The yoke swings a drone's small camera in roll and carries it on its pitch axis. From the point where the axes meet (seen from the front: x right, y back, z up), the camera reaches 12.5 mm to each side, and its back sweeps a 14 mm radius. On its left side two 3 mm pegs, 9.6 mm from the pitch axis, reach on to x -15.5. They stop the pitch against the edges of the yoke's left arm, just past 30° up and 100° down, and are placed for an arm 9 mm high. The pitch motor's fixed face is at x 21, the roll motor's rotor face at y 23.5; each is 16 mm across with three M1.6 screws at radius 5 and a 4 mm hollow shaft, through which cables of up to 1.2 mm run. At the left, a 684 bearing (4 x 9 x 4 mm) must sit at x -14.5 to -18.5, in line with the pitch motor. The fixed upright behind is 12 mm wide, from y 32 to 35, and roll has to stop against it just past 35° each way. The whole yaws 25° each way between walls 32 mm to each side of the yaw axis, and 29 behind y 15. In front it swings into an opening in a wall at y -15 to -16. The opening reaches 27.3 mm to each side, and its rim passes 10.5 mm above the axes at the sides and 17.5 in the middle. 100 a year.

Bearing and motor hold one shaft line from two sides, and a printed hole isn't true enough for that. The bearing's seat is therefore printed at 8.6 mm and reamed to 9.03 mm in a jig that locates on the pitch motor's face and screw holes. Printed at 9.03 mm, it would leave nothing to ream; at 8.6 mm the reamer has 0.2 mm a side, and can bring a seat that lies that far out back into line. The reamer's end is ground square, to cut right down to the shoulder. The bearing is bonded in, against a 1 mm shoulder, with 2 mm of wall round it.

The yoke itself is a U, 9 mm high and 2.5 thick. Its back stands at y 21, which leaves 7 mm behind the camera for screw heads and cables. The right rear corner is rounded at 8 mm, so at full yaw it reaches 28.6 mm to the side and clears the walls. The outer edges of the motor's boss are bevelled, and its screw heads are sunk by 1 mm.

Two 4.5 mm pegs reach back past the roll motor, 11.5 mm from its axis, and meet the upright after 38°. With pegs and bosses in three directions, PA12 powder printing makes it in one piece.

The model, in build123d:

```python
"""Roll yoke."""

import math
from build123d import *

UP = (Align.CENTER, Align.CENTER, Align.MIN)
CUT = Mode.SUBTRACT
ALONG = Rot(0, 90, 0)
FIT = 0.25
LEAD_IN = 0.3


def polar(radius, *angles):
    return [(radius * math.cos(math.radians(a)), radius * math.sin(math.radians(a))) for a in angles]


CLEAR = {1.6: 1.8, 2: 2.4, 2.5: 2.9, 3: 3.4}  # clearance holes by thread
BEARING_D = 9
BEARING_W = 4
ROLL_RANGE = 35
OVERTRAVEL = 3
GM_R, GM_LENGTH, GM_BORE, GM_SCREWS = 8, 8.5, 4, polar(5, 90, 210, 330)
ARM_T = 2.5
YOKE_Y = 21
YOKE_HALF = 4.5
YAW_ARM_HALF = 6
CAMERA_HALF = 12.5
MOTOR_WALL = 1.5
HEAD_ROOM = 3.3
YOKE_RIGHT = CAMERA_HALF + GM_LENGTH
YOKE_LEFT = -CAMERA_HALF - 1
IDLER_R = 6.5
IDLER_X, IDLER_SEAT = YOKE_LEFT - 1 - BEARING_W, 9.03  # as reamed: a slip fit, bonded
IDLER_PRINTED = 8.6  # the seat as printed, with 0.2 a side for the reamer
UPRIGHT_Y = YOKE_Y + ARM_T + GM_LENGTH
ROLL_PEG_D = 4.5
ROLL_PEG_R = 11.5
PITCH_MOTOR = Pos(YOKE_RIGHT, 0, 0) * Rot(0, -90, 0) * Rot(0, 0, 180)  # each motor's z runs from its stator to its rotor
ROLL_MOTOR = Pos(0, UPRIGHT_Y, 0) * Rot(90, 0, 0)


def rod(place, d, z0, z1, mode=Mode.ADD):
    """A round boss or hole along the z of a place."""
    with Locations(place * Pos(0, 0, z0)):
        Cylinder(d / 2, z1 - z0, align=UP, mode=mode)


def lead_in(mouth, d):
    """The chamfer at the mouth of a bore that runs along the mouth's z."""
    with Locations(mouth):
        Cone(d / 2 + LEAD_IN, d / 2, LEAD_IN, align=UP, mode=CUT)


def outline(corners, inset=0):
    """A sketch from its corners (x, y, radius), drawn in by inset."""
    with BuildSketch() as sketch:
        Polygon(*[corner[:2] for corner in corners], align=None)
        for x, y, *radius in corners:
            if any(radius):
                fillet(sketch.vertices().sort_by_distance((x, y, 0))[0], *radius)
        if inset:
            offset(amount=-inset, kind=Kind.INTERSECTION)
    return sketch.sketch


def peg_angle(d, radius, half_width, travel):
    """How far from an arm's middle a peg stands that meets the arm's edge just past that travel."""
    return math.degrees(math.asin((half_width + d / 2) / radius)) + travel + OVERTRAVEL


def motor_holes(face, z0, z1):
    rod(face, GM_BORE + 0.5, z0, z1, CUT)
    for spot in GM_SCREWS:
        rod(face * Pos(*spot), CLEAR[1.6], z0, z1, CUT)


back, right, left = YOKE_Y + ARM_T, YOKE_RIGHT + ARM_T, YOKE_LEFT - ARM_T
idler = Pos(IDLER_X, 0, 0) * ALONG
stop = peg_angle(ROLL_PEG_D, ROLL_PEG_R, YAW_ARM_HALF, ROLL_RANGE)
with BuildPart() as boss:  # bevelled, to swing clear of the front opening's rim
    rod(PITCH_MOTOR, 2 * GM_R, -ARM_T, 0)
    chamfer(boss.faces().sort_by(Axis.X)[-1].edges(), 1.2)
with BuildPart() as yoke:
    extrude(outline([(right, 0), (right, back, 8), (left, back, 4), (left, 0), (YOKE_LEFT, 0), (YOKE_LEFT, YOKE_Y, 1.5), (YOKE_RIGHT, YOKE_Y, 5.5), (YOKE_RIGHT, 0)]), YOKE_HALF, both=True)
    chamfer(yoke.edges().filter_by(Axis.Y).group_by(Axis.X)[-1], 1.2)
    add(boss.part)
    rod(ROLL_MOTOR, 2 * GM_R, GM_LENGTH, GM_LENGTH + ARM_T)
    rod(idler, 2 * IDLER_R, 0, YOKE_LEFT - IDLER_X)
    for spot in polar(ROLL_PEG_R, 90 - stop, 90 + stop):
        rod(ROLL_MOTOR * Pos(*spot), ROLL_PEG_D, -2, GM_LENGTH + 1)
    motor_holes(PITCH_MOTOR, -ARM_T, 0)
    with BuildSketch(Plane(PITCH_MOTOR).offset(-MOTOR_WALL)):  # and these screws' heads are sunk
        for x, y in GM_SCREWS:
            SlotCenterPoint((1.4 * x, 1.4 * y), (x, y), HEAD_ROOM + FIT)
    extrude(amount=-ARM_T, mode=CUT)
    motor_holes(ROLL_MOTOR, GM_LENGTH, GM_LENGTH + ARM_T)
    rod(idler, IDLER_PRINTED, 0, BEARING_W, CUT)  # bearing 684
    lead_in(idler, IDLER_SEAT)  # wide enough to remain after reaming
    rod(idler, BEARING_D - 1.4, 0, 6, CUT)

result = yoke.part
```
